Between the deck of a servo's gear chamber and another gear that stands 3.9 mm above it, this small pinion turns on a fixed 5 mm pin, in grease, at up to 880 rpm. It drives a wheel of 57 teeth, module 0.4, 20°, shift −0.6, 15 mm away and 2.0 to 3.8 mm above the deck. It is turned by a 1.6 mm thick wheel on its own axis, 0.15 to 1.75 mm above the deck, with 0.74 N·m. That wheel's hole has a 7.8 mm counterbore, 0.7 mm deep, on its upper side, and below it fits the pinion's own teeth cut down to between 6.9 and 7.5 mm across. The quantity is 1,200 a year.

With 75 teeth in the pair, 18 fall to the pinion. Shift +0.6 matches the wheel and brings the roots to 6.68 mm, which leaves 0.83 mm of steel round a 5.02 mm bore.

There are only 3.9 mm of height, and the piece uses all of it. A 6.4 mm collar, 0.15 mm high, runs on the deck and lifts the driving wheel clear. Next come 1.6 mm of stub for that wheel and 2.15 mm of full teeth, which cover the driven wheel's face. The flat top carries the gear above.

The stub's teeth are turned to 7.4 mm and take the torque: 740 / 3.6 = 206 N on about 4 mm², or 51 MPa. A 7.82 mm pilot centres the wheel. The material is 16MnCr5, turned, hobbed and case-hardened, with bore and pilot ground.

CAD program (CadQuery, mm):

```python
"""First pinion. z = 0 is the underside of its driving wheel, 0.15 above the deck."""

import math
import cadquery as cq


class Gear:
    def __init__(self, module, teeth, shift, angle=20, addendum=1):
        self.module = module
        self.teeth = teeth
        self.shift = shift
        self.angle = angle
        self.addendum = addendum


PINION_1 = Gear(0.4, 18, 0.6)
BACKLASH = 0.02  # taken off every tooth
FACE_1 = 1.6
THRUST_D, THRUST = 6.4, 0.15  # plain collar on which the pinion stands; together with the gear above it has 0.15 of end play
PINION_1_LENGTH = 3.75
STUB_1 = (7.5, 6.9)
PILOT_1 = (7.8, 0.7)
STUB_PLAY = 0.1
PILOT_PRESS = 0.02
GEAR_BREAK = 0.15
PIN_FREE = 5.02


def tip_radius(gear):
    return gear.module * (gear.teeth / 2 + gear.shift + gear.addendum)


def root_radius(gear):
    return gear.module * (gear.teeth / 2 + gear.shift - 1.25)


def gear_outline(plane, gear, thinned=BACKLASH):
    """Involute teeth with round roots; the first tooth points along +X."""
    module, teeth, shift, alpha = gear.module, gear.teeth, gear.shift, math.radians(gear.angle)
    base, tip, root = module * teeth / 2 * math.cos(alpha), tip_radius(gear), root_radius(gear)
    foot = max(base, root + 0.22 * module)
    thickness = module * (math.pi / 2 + 2 * shift * math.tan(alpha)) - thinned

    def flank(radius):
        roll = math.acos(base / radius)
        return math.degrees(thickness / (module * teeth) + math.tan(alpha) - alpha - math.tan(roll) + roll)

    def at(radius, turn):
        return (radius * math.cos(math.radians(turn)), radius * math.sin(math.radians(turn)))

    radii, pitch = [foot + (tip - foot) * k / 4 for k in range(5)], 360 / teeth
    for turn in (k * pitch for k in range(teeth)):
        plane = (
            plane.spline([at(r, turn - flank(r)) for r in radii])
            .threePointArc(at(tip, turn), at(tip, turn + flank(tip)))
            .spline([at(r, turn + flank(r)) for r in reversed(radii)])
            .threePointArc(at(root, turn + pitch / 2), at(foot, turn + pitch - flank(foot)))
        )
    return plane.close()


def pinion_profile(gear, length, stub, pilot, stub_length):
    """Outside of a pinion whose lower end is turned down in two steps to take a wheel."""
    tip = tip_radius(gear)
    short, ground, step = (stub[0] - STUB_PLAY) / 2, (pilot[0] + PILOT_PRESS) / 2, stub_length - pilot[1]
    return [(short - GEAR_BREAK, 0), (short, GEAR_BREAK), (short, step), (ground, step + ground - short), (ground, stub_length),
            (tip, stub_length), (tip, length - GEAR_BREAK), (tip - GEAR_BREAK, length)]


def first_pinion_profile():
    return [(THRUST_D / 2, -THRUST), (THRUST_D / 2, 0), *pinion_profile(PINION_1, PINION_1_LENGTH, STUB_1, PILOT_1, FACE_1)]


def with_bore(outside, bore, edge=GEAR_BREAK):
    """Closes an outside profile along a bore with broken edges."""
    bottom, top, r = outside[0][1], outside[-1][1], bore / 2
    inside = [(r + edge, top), (r, top - edge), (r, bottom + edge), (r + edge, bottom)]
    return cq.Workplane("XZ").polyline(outside + inside).close()


def tooth_gaps(gear, bottom, top):
    """What the hob takes away between two heights."""
    blank = cq.Workplane("XY", origin=(0, 0, bottom)).circle(tip_radius(gear) + 1)
    return gear_outline(blank, gear).extrude(top - bottom)


pinion = (
    with_bore(first_pinion_profile(), PIN_FREE)
    .revolve(360, (0, 0), (0, 1))
    .cut(tooth_gaps(PINION_1, -1, PINION_1_LENGTH + 1))
)

result = pinion
```
